Each rear wheel of a hospital cart turns on a fixed steel sleeve, which an M16 bolt clamps against the chassis wall. This part fills the space between wall and sleeve.

- Wall face to sleeve face: 17 mm.
- The sleeve is 30 mm outside and 16.2 mm inside. The wheel's hub turns just outside the sleeve and comes within 1 mm of its end face, so nothing wider than the sleeve may stand there.
- The wheel's middle is 43 mm out from the wall. Worst load: 1,000 N upward, off a door threshold.
- The joint must not open under that load.
- Wet floors and cleaning agents.
- 200 a year.

This ring does more than fill a gap. The bolt holds the wheel like a bracket, so the ring's end faces carry 1,000 N × 43 mm = 43 Nm, and a wide face resists that best. I use all of the 30 mm that the turning hub leaves free.

With a 16.5 mm bore and a chamfer outside, the face has 447 mm² and a section modulus of about 2,140 mm³. It stays closed as long as the bolt pulls with more than 43,000 × 447 / 2,140 = 9.0 kN, which a tightened M16 exceeds several times.

The part is turned from free-cutting steel bar, drilled, parted off and faced to 17 mm, since both ends must be flat and square for the wheel to stand straight. The outer edges are chamfered by 0.5 mm, so that no burr there holds the faces apart. Zinc plating keeps rust off.

The part in CadQuery (millimetres):

```python
"""Wheel spacer."""

import cadquery as cq

DECK_HALF = 227
WHEEL_X = 270
WHEEL_HUB = 52

result = (
    cq.Workplane("XY")
    .circle(30 / 2)
    .extrude(WHEEL_X - WHEEL_HUB / 2 - DECK_HALF)
    .edges("%CIRCLE")
    .chamfer(0.5)
    .faces(">Z")
    .workplane()
    .hole(16.5)
)
```
